A truck's sensor head is a sheet-metal channel, open below, that sits over the top of a tubular mast. Its two legs stand clear of the mast's sides. One of these parts on each side ties leg to mast at the back of the head and closes the gap there.

Measured from the mast's side face, and down from the underside of the head's top:

- the leg's inner face is 47 mm out;
- the leg ends 135 mm down, its lower back corner rounded by 8 mm, while the mast continues below;
- the head is 3 mm sheet with a 3 mm inside bend radius.

Loads are the head's weight of roughly 5 kg and a sideways shove of 300 N at the lidar, about 190 mm above the middle of the joint and 148 mm ahead of the head's back edge. The whole is painted as one. Yearly need: 600.

A flat plate across the gap takes both weight and sideways shove in its own plane. The head's reach forward also bends it across its face, but sheet is enough for that too, as the sum below shows. I cut it by laser from 3 mm S235, the same thickness as the head, which makes the weld even.

The shove's moment is 300 x 0.19 = 57 N m. Taken as a couple on the mast's two sides, about 100 mm apart, it is 570 N a side.

The shove also twists the head about the mast, with 300 x 0.148 = 44 N m. If the two plates held that alone, each leg, 97 mm from the mast's middle, would push its plate across the face with 44/0.194 = 229 N. Over the 47 mm gap that is 10.8 N m on a section of 135 x 3²/6 = 203 mm³, or 53 MPa, against a yield of 235 MPa. The weight, at about the same reach, nods the head with only 7 N m.

- **Mast edge:** 185 mm long, 50 mm further down than the leg. The shear there is 570/(185 x 3) = 1 MPa, and the longer weld steadies the head.
- **Outer edge:** 135 mm, the leg's full height, so the gap is closed. At the leg's rounded corner up to 8 mm of this edge stands bare, and the weld ends above it.
- **Lower edge:** slopes from the leg's end to a 4 mm wide foot on the mast, so the stiffness fades out instead of ending at a step.
- **Top outer corner:** 5 mm radius, to clear the head's 3 mm bend.

Turned over, the same piece serves the other side.

The part in CadQuery (millimetres):

```python
"""Head gusset, drawn for the right side. X runs out from the mast's middle, whose side face is at x = 50; Y is the height above the floor, with the underside of the head's top at y = 1797."""

import cadquery as cq

MAST_W = 100
HEAD_TOP = 1800
HEAD_HALF = 100
HEAD_T = 3
HEAD_LOW = 1662

x, top = HEAD_HALF - HEAD_T, HEAD_TOP - HEAD_T

result = (
    cq.Workplane("XY")
    .polyline([
        (MAST_W / 2, HEAD_LOW - 50),
        (MAST_W / 2 + 4, HEAD_LOW - 50),
        (x, HEAD_LOW),
        (x, top),
        (MAST_W / 2, top),
    ])
    .close()
    .extrude(HEAD_T)
    .edges("|Z").edges(">X").edges(">Y")
    .fillet(5)
)
```
